- Sliding base under the motor that drives a grinding wheel by belt. Moving it sets the belt's tension.
- Positions are in plan, from the motor's shaft axis and shaft shoulder, at the nominal belt length.
- Motor: 12.4 kg, with four 10 mm foot holes at 70 mm each side, 56 and 156 mm behind the shoulder. Its feet are 11 mm high and reach 84 mm each side. Its fins leave less than 30 mm of height above the feet.
- Iron table below: flat, with M8 threads at 99 mm each side, 90 and 140 mm behind the shoulder.
- Travel: 4 mm toward the spindle to slacken, 8 mm away to tighten.
- An M6 jack screw pushes on the spindle side, 58 mm behind the shoulder and 7 mm above the table.
- Belt pull on the motor at peak torque: 1.5 x 7.5 N m/0.04 m = 281 N. This is both strands together, with the tight one at five times the slack one.
- Room: 35 to 248 mm behind the shoulder; 120 mm toward the spindle and 124 mm away from it.
- Dry drive room. 40 plates a year.

- **What matters:** the plate must slide flat on the table while the motor stays bolted to it.
- **Form:** a flat S235 plate, 228 x 130 x 12.7 mm, cut with its slots, then drilled, countersunk and zinc plated.
- **Motor screws from below:** the fins leave too little height to drop a 35 mm screw in from above. Four 9 mm holes are therefore countersunk to 18.5 mm on the underside. The heads sit 0.3 mm below the surface and do not drag on the table.
- **Thickness:** the countersinks are 4.75 mm deep, which leaves 8 mm of steel around each screw. The 12.7 mm edge also gives the jack screw a full face, since its 6 mm tip bears between 4 and 10 mm up.
- **Slots:** four, 9 mm wide for M8 bolts and open at the plate's edges. The plate sits 2 mm off the motor's centre toward the spindle. This puts the slot ends where they allow 4 mm of slackening and 8 mm of tightening, or 10 mm once the table's threads are moved as asked below; 8 mm is needed.
- **Table threads:** the table's designer is asked to move the two threads on the side away from the spindle out from 99 to 101 mm, before the parts are made. At 99 mm the motor's foot on that side meets the 16 mm washers of the two plate bolts there after 7 mm of tightening, 1 mm short. At 101 mm it meets them after 101 - 8 - 84 = 9 mm, which leaves 1 mm to spare. The plate's slots take the bolts at 101 mm.

The model, in FreeCAD:

```python
"""Wheel motor plate."""

import math
import FreeCAD as App
import Part
from FreeCAD import Vector

MOTOR_PLATE_T = 12.7
SINK_D = 17.9
SUNK = 0.3
IEC_90S = dict(h=90, a=140, b=100, c=56, foot=11, d=24, e=50, key=8, ga=27, ac=174, lb=258, ad=134, entry=1)  # entry: the cable comes from the fan end (1) or from the shaft end (-1)
WHEEL_PLATE_SLOTS = [(u, s) for u in (-101, 99) for s in (-90, -140)]  # at the table's threads, with the two away from the spindle where the table's designer is asked to put them, clear of the motor's foot
PLATE_RIM, PLATE_SLOT_W, PLATE_SLOT_L, PLATE_SHIFT = 15, 9, 12, 2  # 4 to slacken and 8 to take up; a belt goes on and off with its pulleys


def motor_feet(motor):
    return [(u, s) for u in (-motor["a"] / 2, motor["a"] / 2) for s in (-motor["c"], -motor["c"] - motor["b"])]


def slot(x, y, reach):
    """A slot through the plate, from reach outside x to a round end centred reach inside it."""
    r = PLATE_SLOT_W / 2
    outer, inner = x + reach, x - reach
    tip = inner - math.copysign(r, reach)
    a, b = Vector(outer, y - r, 0), Vector(inner, y - r, 0)
    c, d = Vector(inner, y + r, 0), Vector(outer, y + r, 0)
    wire = Part.Wire([
        Part.LineSegment(a, b).toShape(),
        Part.Arc(b, Vector(tip, y, 0), c).toShape(),
        Part.LineSegment(c, d).toShape(),
        Part.LineSegment(d, a).toShape(),
    ])
    return Part.Face(wire).extrude(Vector(0, 0, MOTOR_PLATE_T))


motor = IEC_90S
slots = WHEEL_PLATE_SLOTS
shift = PLATE_SHIFT

spots = motor_feet(motor) + slots
half, near, far = max(u for u, s in spots) + PLATE_RIM, max(s for u, s in spots) + 15, min(s for u, s in spots) - 15

plate = Part.makeBox(2 * half, near - far, MOTOR_PLATE_T, Vector(shift - half, -near, 0))
corners = [e for e in plate.Edges if abs(e.Vertexes[0].Z - e.Vertexes[-1].Z) > 1]
plate = plate.makeFillet(2, corners)

for u, s in slots:
    reach = math.copysign(PLATE_RIM + PLATE_SLOT_L / 2, u)
    plate = plate.cut(slot(shift + math.copysign(half, u), -s, reach))

# screw holes, countersunk from below at 90 degrees
hole_r, sink_r = 9 / 2, SINK_D / 2 + SUNK
for u, s in motor_feet(motor):
    foot = Vector(u, -s, 0)
    plate = plate.cut(Part.makeCylinder(hole_r, MOTOR_PLATE_T, foot))
    plate = plate.cut(Part.makeCone(sink_r, hole_r, sink_r - hole_r, foot))

result = plate.removeSplitter()
Part.show(result)
```
